While a cargo carrier drives, its load stands on flat covers. This one closes a corner of the vehicle's top. x across and y along from the vehicle's middle, in mm.
- It lies on a frame plate that has two openings under it, x 480 to 845: one from y 845 to 1,015, the other from 1,075 to 1,255.
- A fixed rim of the same height, 3 mm, surrounds it at x 900 and y 1,305, with a slanting edge from (900, 1,194) to (708, 1,305).
- The next cover ends at y 776. A lifting table passes at x 405 and needs 20 free.
- The frame has M5 threads, countersunk at the mouth, at (453, 798), (460, 1,285), (880, 798) and (880, 1,165).
- Up to 27 kN, spread by a flat, stiff base that the table sets down and lifts off. Nothing may stand proud.
- 60 a year. It comes off for service.

The sheet has to match the 3 mm rim, so the question is whether 3.04 mm carries the load. 27 kN over 0.236 m² is 0.114 MPa. Across the wider opening, 180 mm, the load presses the sheet down on both sides, so it is as good as clamped and sees 0.114 × 180² / (2 × 3.04²) = 200 MPa. Mild steel S235 holds that, with little to spare.

The outline follows the rim and the next cover with 2 mm seams, and starts at x 428, 23 mm from the table. Its corners are rounded by 3 mm.

Countersunk M5 screws keep the top flush. Their heads are slightly deeper than the sheet, which works because the frame's threads are countersunk too, so each head draws the cover down. The piece is laser-cut, countersunk and powder coated.

CAD program (CadQuery, mm):

```python
"""Right corner cover."""

from math import radians, tan
import cadquery as cq

T3 = 3.04
CLEAR = {3: 3.4, 4: 4.5, 5: 5.5, 6: 6.6, 8: 9, 10: 11, 12: 13.5, 16: 17.5}  # clearance holes, ISO 273
RIM_X = 900
RIM_Y = 1305
RIM_CUT_X = 708
RIM_CUT_ANGLE = 30
RIM_CUT_Y = RIM_Y - (RIM_X - RIM_CUT_X) * tan(radians(RIM_CUT_ANGLE))
SEAM = 2
SINK_D = 11.2
COVER_X = 428
COVER_SEAM_Y = 777
CORNER_COVER_SCREWS = [(453, 798), (460, 1285), (880, 798), (880, 1165)]


def make_right_corner_cover():
    slip = SEAM * tan(radians(RIM_CUT_ANGLE))
    return (
        cq.Workplane("XY")
        .polyline([
            (COVER_X, COVER_SEAM_Y + SEAM / 2),
            (RIM_X - SEAM, COVER_SEAM_Y + SEAM / 2),
            (RIM_X - SEAM, RIM_CUT_Y - slip),
            (RIM_CUT_X - slip, RIM_Y - SEAM),
            (COVER_X, RIM_Y - SEAM),
        ])
        .close()
        .extrude(T3)
        .edges("|Z")
        .fillet(3)
        .faces(">Z")
        .workplane(origin=(0, 0, T3))
        .pushPoints(CORNER_COVER_SCREWS)
        .cskHole(CLEAR[5], SINK_D, 90)
    )


result = make_right_corner_cover()
```
